The left leg of our toy robot needs its gold knee armour. It is decoration, but children will pull at it, so it has to stay on at 90 N.

It stands on a flat on the front of the ABS shin. Heights are from the floor. The flat runs from 37.6 to 56.6 and is about 10 mm wide. On the shin's centre line, where its two halves meet, it has two holes of 2.1 mm at heights 42 and 54. They go right through the wall, which is 2 mm thick at the lower hole and 2.3 at the upper; a peg has room to reach 3.2 behind the flat's plane. The armour's own centre line lies 1.3 mm toward the robot's middle from those holes. Above the flat, the middle of the fixed thigh lies 3.3 mm behind the flat's plane near height 60 and 2 mm behind it near 65; it falls away to the sides, but below 60.5 its square neck stays 3.4 mm behind the plane out to 3.9 mm either side of the shin's centre line.

The character drawings show a long shield, widest near height 55, with a raised strip down its middle and a round knuckle at each side near height 60. Keep it under 6 mm proud of the flat. Yearly need is 200,000.

Two pegs and cement hold the plate, because a screw would show on the front. The pegs are 3.05 mm across and enter the shin by 2.6 mm, right through its wall. Together they offer about 40 mm² of cemented side, so a 90 N pull midway between them gives 2 MPa even if the plate's back holds nothing. They stand 1.3 off the plate's centre line, as the shin asks.

A pull at the top edge sets the pegs' size. The plate then pries about its lower edge, and the upper peg takes 90 × 27.2 / 15.8 = 155 N. A peg of 2.05, to suit holes of 2.1, would see 49 MPa, where ABS breaks at about 40. At 3.05 it sees 22 MPa, and 7 MPa on its cemented side, with the back still counted as nothing. A pull at the lower edge pries about the flat's top and puts 90 × 18.4 / 14.6 = 113 N on the lower peg: 36 MPa at 2.05, too near the limit, but 16 at 3.05. So both pegs are alike.

The shin's designer is asked to open both holes from 2.1 to 3.1 mm. Until that is agreed, the plate's mould must wait, because these pegs don't enter holes of 2.1. The right leg has the same shin, so the designer of its knee plate is asked for the same two pegs, or it would sit loose in the wider holes.

The pull at the top edge also bends the plate at the upper peg, by 90 × 11.4 = 1026 N mm. A hollow plate with 1.2 mm walls would see about 90 MPa at the back of its rim. With the back solid but for a slot behind the strip, it sees 35, and in bending ABS breaks at about 65. That costs about 0.3 g of ABS and a longer cooling time.

ABS is chosen because it takes both the cement and the gold paint. The backs and pegs are masked, so that the cement meets bare plastic.

The shield runs from height 38.2 to 65.4 and is 3.2 high, with its middle strip up to 4.7. Its back is solid, except for a slot 2 deep and about 3 wide behind the strip, which leaves 2.7 there and lessens the strip's sinking. The knuckles are 6.4 across and reach 8 mm to either side. Their backs reach 3.2 behind the flat, which leaves 0.2 to the thigh's neck; at 6.8 across the outer one would touch it and could keep the plate from seating. A fine groove marks the centre line.

The mould parts through the knuckles' middle, so their round backs and fronts both draw without slides.

The part in FreeCAD (millimetres):

```python
"""Left knee plate."""

import math

import FreeCAD as App
import Part
from FreeCAD import Vector


def both(*half):
    """A symmetric outline from its +u half."""
    return [*half, *[(-p[0], *p[1:]) for p in reversed(half) if p[0]]]


def oblong(u0, u1, v0, v1, *radius):
    return [(u0, v0, *radius), (u1, v0, *radius), (u1, v1, *radius), (u0, v1, *radius)]


LEFT = 1
HIP_Z = 83
DRAFT = 1
PIN_DRAFT = 0.6
PLAY, GAP = 0.1, 0.2  # half of PLAY thickens the pegs; GAP sinks the strip into the plate and slopes the knuckles' ends
LEAD_IN = 0.3
PEG_D = 3  # the shin's holes are wider by PLAY
SEAM_W = 0.4
KNEE_SHIFT = 1.3
KNEE_WALL = 1.2
KNEE_PEG_Z, KNEE_PEG_H = (42, 54), 2.6
KNUCKLE_Z, KNUCKLE_D, KNUCKLE_X = 60.6, 6.4, (5.8, 8)  # 0.2 clear of the thigh's neck; they begin under the shield's rounded edge
LONG_PLATE = both((4.3, 38.2, 1.4), (6.5, 55, 14), (4.8, 65.4, 1.4))
LONG_STRIP = both((3, 46.8), (2.3, 64))
KNEE_H, KNEE_CREST, KNEE_EDGE = 3.2, 4.7, 1.2
KNEE_SEAM_DEPTH = 0.25


def frontal(point, height):
    """A point of the frontal plane, raised towards the front (-Y) by height."""
    return Vector(point.x, -height, point.y)


def outline(points, height=0.0, inset=0.0):
    """The lines and arcs through points, moved inward by inset."""
    spots = [Vector(p[0], p[1], 0) for p in points]
    following = spots[1:] + spots[:1]
    hand = math.copysign(1, sum(a.cross(b).z for a, b in zip(spots, following)))
    corners = []
    for k, point in enumerate(points):
        come, go = (spots[k] - spots[k - 1]).normalize(), (following[k] - spots[k]).normalize()
        half = math.atan2(come.cross(go).z, come.dot(go)) / 2
        left = Vector(-come.y - go.y, come.x + go.x, 0).normalize()
        tip = spots[k] + left * (hand * inset / math.cos(half))
        if len(point) < 3:
            corners.append([frontal(tip, height)])
            continue
        radius = max(point[2] - inset * hand * math.copysign(1, half), 0.2)
        run, bulge = radius * math.tan(abs(half)), math.copysign(radius / math.cos(half) - radius, half)
        corners.append([frontal(p, height) for p in (tip - come * run, tip + left * bulge, tip + go * run)])
    edges = []
    for here, then in zip(corners, corners[1:] + corners[:1]):
        if len(here) > 1:
            edges.append(Part.Arc(*here).toShape())
        edges.append(Part.LineSegment(here[-1], then[0]).toShape())
    return Part.Wire(edges)


def prism(points, start, end, draft=DRAFT, inset=0.0):
    """An outline drawn from one height to another; it narrows by draft on the way."""
    narrowed = inset + abs(end - start) * math.tan(math.radians(draft))
    return Part.makeLoft([outline(points, start, inset), outline(points, end, narrowed)], True, True)


def pad(points, start, end, radius, draft=DRAFT, inset=0.0):
    """A prism whose far edge is rounded."""
    solid = prism(points, start, end, draft, inset)
    return solid.makeFillet(radius, [e for e in solid.Edges if abs(e.CenterOfMass.y + end) < 1e-6])


def turned(profile, origin, direction, across):
    """A profile of (radius, length) revolved about an axis; its radius starts out along across."""
    solid = Part.Face(outline(profile)).revolve(Vector(0, 0, 0), Vector(0, 0, 1), 360)
    solid.Placement = App.Placement(origin, App.Rotation(across, Vector(0, 0, 0), direction, "ZXY"))
    return solid


def peg(at, d, start, end, draft=0.0):
    """A post with a lead-in at its end."""
    length = abs(end - start)
    r = d / 2 - length * math.tan(math.radians(draft))
    return turned([(0, 0), (d / 2, 0), (r, length - LEAD_IN), (r - LEAD_IN, length), (0, length)],
                  Vector(at[0], -start, at[1]), Vector(0, start - end, 0), Vector(0, 0, 1))


leg = LEFT
points = LONG_PLATE
x0, x1 = KNUCKLE_X

plate = pad(points, 0, KNEE_H, KNEE_EDGE)
plate = plate.fuse(pad(LONG_STRIP, KNEE_H - GAP, KNEE_CREST, 0.6, 8)).removeSplitter()

seam = prism(oblong(-SEAM_W / 2, SEAM_W / 2, 0, HIP_Z), KNEE_H - KNEE_EDGE / 2, KNEE_CREST + 1, -2 * DRAFT)
plate = plate.cut(seam.cut(plate.translated(Vector(0, KNEE_SEAM_DEPTH, 0)))).removeSplitter()

knuckles = [turned([(0, x0 - 1.2), (KNUCKLE_D / 2, x0 - 1), (KNUCKLE_D / 2, x1 - GAP, 0.8), (0, x1)],
                   Vector(0, 0, KNUCKLE_Z), Vector(way, 0, 0), Vector(0, 0, way))
            for way in (1, -1)]
plate = plate.fuse(knuckles).removeSplitter()

# A slot behind the strip; the rest of the back is solid, against bending at the upper peg
plate = plate.cut(prism(LONG_STRIP, -KNUCKLE_D, KNEE_H - KNEE_WALL, PIN_DRAFT, KNEE_WALL)).removeSplitter()

pegs = [peg((leg * KNEE_SHIFT, z), PEG_D + PLAY / 2, KNEE_H - KNEE_WALL, -KNEE_PEG_H, PIN_DRAFT) for z in KNEE_PEG_Z]
plate = plate.fuse(pegs).removeSplitter()

result = plate
Part.show(result)
```
